The upper carriage of a microphone mount needs a plate over its 20 mm rail. With x along the rail, y across it and the origin on the rail's centre, four 24 mm wheels run beneath it on M5 axles at y = ±20.15 mm, and a geared motor hangs at (0, -36): a 42.3 mm square flange under the plate with M3 screws on a 31 mm square, a 36 mm barrel rising through it, and a lead cover 7 mm wide and 2 mm deep on the motor's rail side. End stops 216.5 mm apart cross the plate's path at y = 10 to 12.3 mm, and the travel is 160 mm. A 6 mm belt ties on at both ends and a 5 mm harness at the rear. The payload puts 22 N on the motor's axis. One per mount, 500 a year.

Travel sets the length at the stops: 216.5 - 160 = 56.5 mm at most. I make the plate 54 mm long there and let it widen to 96 mm only in front of y = -10 mm, where it passes the stops.

That width lets the front wheels stand at x = ±35.5 mm, 2.35 mm clear of the motor's sides. The rear ones are at ±14.5 mm. The load lies ahead of the front wheels, so these carry it and the rear ones hold the plate down.

- **Material:** 2.28 mm 6061-T6, laser-cut and anodised black.
- **Motor:** a tongue with a 36.4 mm hole for the barrel, and a notch open to it for the leads.
- **Wheels:** 5.1 mm holes in front. The rear holes are 7.2 mm, for eccentric spacers that take up play.
- **Belt:** a slot near each end leaves a 5 mm bar to loop the belt round.
- **Harness:** two 3.8 mm holes take a cable tie.

The part in OpenSCAD (millimetres):

```openscad
// Top plate. x and y are the brief's; z = 0 is the middle of the sheet, 12.64 above the rail's centre.

$fn = 96;

RAIL = 20;
SLOT_MOUTH = 9.2;
FACE = RAIL / 2;
SHEET = 2.28;  // 0.090 inch
CORNER = 3;
M3_CLEAR = 3.4;
M5_CLOSE = 5.1;
ECCENTRIC_HOLE = 7.2;
WHEEL_D = 24;
WHEEL_TREAD = 5.6;
WHEEL_PRELOAD = 0.05;  // the eccentrics press the wheels on; their give is drawn as an overlap
WHEEL_ROW = FACE + WHEEL_D / 2 - (SLOT_MOUTH - WHEEL_TREAD) / 2 - WHEEL_PRELOAD;
THROW = 0.5;
TOP_HALF_LENGTH = 27;
TOP_BACK = 32;
WING_REACH = 48;
WING_BACK = -10;
WING_FRONT = -32.5;
FRONT_WHEEL_X = 35.5;
REAR_WHEEL_X = 14.5;
TONGUE_BEVEL = 4.5;
TONGUE_BLEND = 6;
PAN_OFFSET = 36;
BELT_SLOT = 2.4;
BELT_SLOT_LENGTH = 9;
BELT_BAR = 5;
TIE_HOLE = 3.8;
TIE_PITCH = 8;
TOP_TIE_Y = 25;
LEAD_COVER_WIDTH = 7;
LEAD_NOTCH_PLAY = 0.3;
MOTOR = 42.3;
MOTOR_HOLES = 31;
OUTLET = 2;
GEARBOX_D = 36;

// An outline that is symmetric about Y, from its right half.
function both_sides(points) = concat(
    points,
    [for (i = [len(points) - 1 : -1 : 0]) [-points[i].x, points[i].y]]
);

// Points on a quarter circle, from one angle to the other.
function arc(centre, r, from, to, steps = $fn / 4) =
    [for (i = [0 : steps])
        let (a = from + (to - from) * i / steps)
        centre + r * [cos(a), sin(a)]];

TOP_PLAIN = [[-FRONT_WHEEL_X, -WHEEL_ROW], [FRONT_WHEEL_X, -WHEEL_ROW]];
TOP_ECCENTRIC = [[-REAR_WHEEL_X, WHEEL_ROW], [REAR_WHEEL_X, WHEEL_ROW]];

tip = -PAN_OFFSET - MOTOR / 2;
half = concat(
    [[MOTOR / 2 - TONGUE_BEVEL, tip], [MOTOR / 2, tip + TONGUE_BEVEL]],
    arc([MOTOR / 2 + TONGUE_BLEND, WING_FRONT - TONGUE_BLEND], TONGUE_BLEND, 180, 90),
    arc([WING_REACH - CORNER, WING_FRONT + CORNER], CORNER, -90, 0),
    arc([WING_REACH - CORNER, WING_BACK - CORNER], CORNER, 0, 90),
    arc([TOP_HALF_LENGTH + CORNER, WING_BACK + CORNER], CORNER, 270, 180),
    arc([TOP_HALF_LENGTH - CORNER, TOP_BACK - CORNER], CORNER, 0, 90)
);

module rounded_rectangle(width, height, r) {
    offset(r = r)
        translate([r - width / 2, r])
            square([width - 2 * r, height - 2 * r]);
}

module belt_slot() {
    hull()
        for (side = [-1, 1])
            translate([0, side * (BELT_SLOT_LENGTH - BELT_SLOT) / 2])
                circle(d = BELT_SLOT);
}

module blank() {
    difference() {
        polygon(both_sides(half));

        translate([0, -PAN_OFFSET]) {
            circle(r = GEARBOX_D / 2 + 0.2);
            rounded_rectangle(LEAD_COVER_WIDTH + 2 * LEAD_NOTCH_PLAY, MOTOR / 2 + OUTLET + LEAD_NOTCH_PLAY, 0.5);
            for (x = [-1, 1], y = [-1, 1])  // NEMA 17
                translate([x, y] * MOTOR_HOLES / 2)
                    circle(d = M3_CLEAR);
        }

        for (p = TOP_PLAIN)
            translate(p)
                circle(d = M5_CLOSE);

        for (p = TOP_ECCENTRIC)
            translate([p.x + THROW, p.y])
                circle(d = ECCENTRIC_HOLE);

        for (side = [-1, 1])
            translate([side * (TOP_HALF_LENGTH - BELT_BAR - BELT_SLOT / 2), 0])
                belt_slot();

        for (side = [-1, 1])
            translate([side * TIE_PITCH / 2, TOP_TIE_Y])
                circle(d = TIE_HOLE);
    }
}

linear_extrude(height = SHEET, center = true)
    blank();
```
